This cover closes the gear room on one side of a robot's wrist and carries two of its parts. Origin: the bend axis on the joint face; x runs toward the arm, heights away from the wrist.

- Wrist face: an arc of radius 134 about x 0 and one of 88 about x 220, joined by tangents. Two 6 mm pins, at (−127, 0) and (276, 56), stand 8 mm out. Seven M6 threads, 13 mm deep: four at radius 127 about x 0, at 80, 150, 210 and 280° from the x axis, and three at radius 80 about x 220, at 0 and ±85°.
- Gears: 115 mm across, at x 0, 110 and 220, up to height 24.
- Idler post at x 110: round foot of 66 mm, its back at height 36, two M8 threads 48 mm apart across x. The teeth tilt it with 50 Nm; its place sets the gear mesh.
- Cap at x 0: 90 mm spigot, flange at height 44, six M6 on a 166 circle. It holds a shaft bearing.

Oil inside, filled through an M16 x 1.5 plug. Low weight counts. 400 a year.

The cover rides at the far end of the arm, so it is aluminium A356. At 400 a year it is sand cast, then faced on both sides and bored.

The shell follows the wrist's outline and leans inward toward the top, which gives the draft. A rim 19 mm wide carries the joint and seven M6 screws. The room is cast 30 mm deep, 6 above the gears, under a wall of 14 mm.

Post and cap both fix gear positions, so each sits in a machined register. The post's 66 mm foot goes 8 mm into a bored recess inside a raised boss; two screws through the remaining 8 mm hold it. The broad foot resists the 50 Nm of tilt. The cap gets a 90 mm through bore and six M6 threads through the 14 mm wall. Two pin holes, 9 mm deep, locate the cover on the wrist. The joint has no groove or gasket, and the cap's M6 and the post's M8 threads open into the oil: these threads and the faces under rim, post and cap go together with anaerobic sealant.

The filler hole is at x 155, clear of post and screws.

The part in CadQuery (millimetres):

```python
"""Near cover."""

import math
import cadquery as cq

STOCK = 3  # on the machined faces of castings
DRAFT = 1.5
LEAD = 0.5  # lead-in chamfer

LAY = 220
HEAD, TAIL = 134, 88  # the cover's outline: radius about x 0, radius about x 220
COVER_ROOM, COVER_TOP, COVER_RIM = 28, 44, 19
IDLER_FOOT = 66
IDLER_GRIP = 8
IDLER_SCREWS = [(LAY / 2, 24), (LAY / 2, -24)]
COVER_PINS = [(7 - HEAD, 0), (LAY + 56, 56)]
PIN_D, PIN_LENGTH = 6, 16
CAP_SPIGOT = 90
COVER_PLUG = (155, 0)
PLUG_D = 16
SCREW_GRIP = 14


def polar(radius, angle):
    return radius * math.cos(math.radians(angle)), radius * math.sin(math.radians(angle))


def outline(z, inset):
    """Two circles and the tangents between them."""
    head, tail = HEAD - inset, TAIL - inset
    spread = math.degrees(math.acos((HEAD - TAIL) / LAY))
    (hx, hy), (tx, ty) = polar(head, spread), polar(tail, spread)
    return (
        cq.Workplane("XY", origin=(0, 0, z))
        .moveTo(hx, hy)
        .threePointArc((-head, 0), (hx, -hy))
        .lineTo(LAY + tx, -ty)
        .threePointArc((LAY + tail, 0), (LAY + tx, ty))
        .close()
        .val()
    )


def revolved(points):
    """A solid of revolution about z from (radius, z) corners."""
    return cq.Workplane("XZ").polyline(points).close().revolve(360, (0, 0, 0), (0, 1, 0))


def register(d, floor, mouth):
    """A round seat with a lead-in at its mouth."""
    lead = math.copysign(LEAD, mouth - floor)
    return revolved([(0, floor), (d / 2, floor), (d / 2, mouth - lead), (d / 2 + LEAD, mouth), (0, mouth)])


# The casting
skin = cq.Solid.makeLoft(
    [outline(z, inset) for z, inset in ((-STOCK, -0.3), (16, 2.5), (34, 9), (COVER_TOP + STOCK, 24))]
)
room = cq.Solid.makeLoft([outline(-STOCK, COVER_RIM), outline(COVER_ROOM + 2, COVER_RIM + 6)])
idler_boss = (
    cq.Workplane("XY", origin=(LAY / 2, 0, COVER_ROOM - STOCK))
    .circle((IDLER_FOOT + 7) / 2)
    .extrude(4 + STOCK, taper=-DRAFT)
)
cover = cq.Workplane(obj=skin).cut(cq.Workplane(obj=room)).union(idler_boss)

# Joint face and outer face
below = (True, True, False)
cover = cover.cut(
    cq.Workplane("XY", origin=(85, 0, -STOCK - 1)).box(470, 2 * HEAD + 12, STOCK + 1, centered=below)
).cut(
    cq.Workplane("XY", origin=(85, 0, COVER_TOP)).box(420, 2 * HEAD - 30, STOCK + 1, centered=below)
)

# Idler boss, idler register and cap register
idler_seat = (
    cq.Workplane("XY", origin=(LAY / 2, 0, COVER_ROOM))
    .circle((IDLER_FOOT + 16) / 2)
    .extrude(-STOCK - 1)
)
idler_register = register(IDLER_FOOT, COVER_ROOM + IDLER_GRIP, COVER_ROOM).translate((LAY / 2, 0, 0))
cover = cover.cut(idler_seat).cut(idler_register).cut(register(CAP_SPIGOT, COVER_ROOM - 1, COVER_TOP))

# Screw and plug holes
cover_screws = [polar(HEAD - 7, angle) for angle in (80, 150, 210, 280)] + [
    (LAY + x, y) for x, y in (polar(TAIL - 8, angle) for angle in (-85, 0, 85))
]
cap_screws = [polar(166 / 2, 30 + 60 * k) for k in range(6)]
cover = (
    cover.faces(">Z").workplane(origin=(0, 0, 0))
    .pushPoints(cover_screws).cboreHole(6.6, 18, COVER_TOP - SCREW_GRIP)
    .faces(">Z").workplane(origin=(0, 0, 0))
    .pushPoints(cap_screws).hole(6)
    .faces(">Z").workplane(origin=(0, 0, 0))
    .pushPoints(IDLER_SCREWS).hole(9)
    .faces(">Z").workplane(origin=(0, 0, 0))
    .pushPoints([COVER_PLUG]).hole(PLUG_D)
)

# Dowel holes, reamed, ending in the drill's point
depth = PIN_LENGTH / 2 + 1
core = (PIN_D - 0.2) / 2
pin_hole = revolved([
    (0, 0),
    (PIN_D / 2, 0),
    (PIN_D / 2, depth),
    (core, depth),
    (0, depth + core / math.tan(math.radians(59))),
])
for x, y in COVER_PINS:
    cover = cover.cut(pin_hole.translate((x, y, 0)))

result = cover
```
